- One of eight equal pieces that fill a rover's dome-shaped wheel: each gives a paddle for mud and closes the pocket beside it.
- Datum: the wheel's axis, at the outer face of its inner disc; z runs toward the tip.
- Disc: mortises 8.4 x 6.4 and 3 deep at radii 34 and 104, centred 1 off the paddle's middle plane, with screw holes behind. Its toothed rim is flush with the datum and solid from radius 115 to 118; the pocket's lip lies on it.
- Centre tube: 20 across.
- Tip hub, z = 131 to 183: a groove 4.4 wide, its floor at radius 19.5.
- Outer cage: inside radius 144, with a ring round the rim from z = 3 to 13; a groove 4.4 wide, its floor at radius 146, straight up to z = 41, then a hemisphere about that point, as far as z = 183. A screw hole at z = 8, also 1 off; round it, up to z = 11.2, the groove is 6.4 wide and centred on the hole.
- Loads: 170 N on the cage; 9.5 N m of drive, at worst through one segment.
- Mud must stay out behind the pockets; water must drain.
- 64 a year.

At 64 a year a mould doesn't pay, so the segment is printed in PETG. The paddle lies flat on the bed and the pocket's floor rises from it.

The paddle is 4 thick, for 0.2 play a side in the grooves. Its edge follows the cage at a radius of 145.8, so the cage's load goes into it edgewise.

The floor is a cone 2 thick that falls from z = 37 at the centre tube to z = 8 at the rim, so mud slides outward. It covers 45 degrees, but stops 0.2 short of the next paddle and stands as far off the centre tube; silicone, laid in as the wheel is put together, shuts these seams against mud. A 3 mm hole near the rim drains the space behind it.

Two posts beside the paddle end in tenons of 8 x 6, which stand in the disc's mortises and take the drive. If one outer tenon took all of it, 9.5 N m / 0.104 m = 91 N would shear it at about 2 MPa. Screws run into both posts, and into a third at the rim for the cage.

The model, in CadQuery:

```python
"""Paddle segment. An eighth of the wheel: one paddle and the floor of the pocket beside it.

The origin lies on the wheel's axis, 37 behind the disc's outer face: take 37 off z here for the brief's z.
"""

import math
import cadquery as cq

PLAY = 0.2  # a side, in printed sockets
WOOD_PILOT = 2.5
WHEEL_R, WHEEL_CENTRE, RIBS = 152, 78, 8
RIB_H = 8
RIB_GROOVE = 2
RIM = 45
PADDLE_T, SKIN = 4, 2
HUB_TUBE = 20
PADDLE_ROOT = HUB_TUBE / 2 + PLAY
SCREW_BOSS, BOSS_L, TENON = 6, 8, 3  # on one side of the paddle, under the pocket's floor; its end stands in a mortise of the disc
SCREW_OFF = (SCREW_BOSS - PADDLE_T) / 2
POCKET_TIP = 74  # where the pockets' floor meets the paddles' roots
WEEP_D = 3  # lets water out of each cell under the floors, where the rim ring screens it
DISC_BACK = 37
HUB_SCREWS, DISC_SCREWS = 34, 104  # radii
TIP_D, TIP_START, TIP_END, TIP_GROOVE = 45, 168, 220, 3
PITCH = 5
WHEEL_TEETH = 152
WHEEL_PITCH_R = WHEEL_TEETH * PITCH / math.tau


def wheel_outline(radius, start):
    """Half section of the wheel's envelope: a short drum, then a hemisphere."""
    return (
        cq.Workplane("XZ")
        .moveTo(0, start)
        .lineTo(radius, start)
        .lineTo(radius, WHEEL_CENTRE)
        .tangentArcPoint((0, WHEEL_CENTRE + radius), relative=False)
        .close()
    )


edge, rim = WHEEL_R - RIB_H + RIB_GROOVE - PLAY, WHEEL_R - RIB_H - PLAY
lip = WHEEL_PITCH_R - 5

floor = (
    cq.Workplane("XZ")
    .polyline([(PADDLE_ROOT - 1, POCKET_TIP), (rim, RIM), (rim, DISC_BACK), (lip, DISC_BACK), (lip, DISC_BACK + SKIN), (rim - SKIN, DISC_BACK + SKIN),
               (rim - SKIN, RIM - 1.5), (PADDLE_ROOT - 1, POCKET_TIP - SKIN)])
    .close()
    .revolve(360 / RIBS, (0, 0, 0), (0, 1, 0))
)
next_paddle = (
    cq.Workplane("XY")
    .box(3 * WHEEL_R, 2 * WHEEL_R, 3 * WHEEL_R, centered=(True, False, True))
    .translate((0, -PADDLE_T / 2 - PLAY, 0))
    .rotate((0, 0, 0), (0, 0, 1), 360 / RIBS)
)
floor = floor.cut(next_paddle)  # stops 0.2 short of the next paddle

paddle = (
    wheel_outline(edge, DISC_BACK)
    .extrude(PADDLE_T / 2, both=True)
    .cut(
        cq.Workplane("XZ", origin=(0, 0, TIP_START))
        .rect(TIP_D - 2 * TIP_GROOVE + 2 * PLAY, 2 * WHEEL_R)
        .extrude(PADDLE_T, both=True)
        .intersect(cq.Workplane("XY", origin=(0, 0, TIP_START)).box(WHEEL_R, WHEEL_R, WHEEL_R, centered=(True, True, False)))
    )
    .cut(cq.Workplane("XY", origin=(0, 0, TIP_END)).box(WHEEL_R, WHEEL_R, WHEEL_R, centered=(True, True, False)))
)

segment = floor.union(paddle)
segment = segment.cut(cq.Workplane("XY").circle(PADDLE_ROOT).extrude(TIP_END))  # paddle and floor stop 0.2 short of the hub tube
segment = segment.cut(
    cq.Workplane("YZ", origin=(WHEEL_R, 0, DISC_BACK + SKIN + 0.5 + WEEP_D / 2))
    .circle(WEEP_D / 2)
    .extrude(-(WHEEL_R - rim + SKIN + 0.2))
    .rotate((0, 0, 0), (0, 0, 1), 180 / RIBS)
)
for radius, depth in ((HUB_SCREWS, 16 + TENON), (DISC_SCREWS, 13 + TENON)):
    foot = cq.Workplane("XY", origin=(radius, SCREW_OFF, DISC_BACK - TENON))
    segment = segment.union(foot.rect(BOSS_L, SCREW_BOSS).extrude(depth + 2))
    segment = segment.cut(foot.circle(WOOD_PILOT / 2).extrude(depth))
side = cq.Workplane("YZ", origin=(edge, SCREW_OFF, RIM))
segment = segment.union(side.rect(SCREW_BOSS, SCREW_BOSS).extrude(-18))
segment = segment.cut(side.circle(WOOD_PILOT / 2).extrude(-16))

result = segment
```
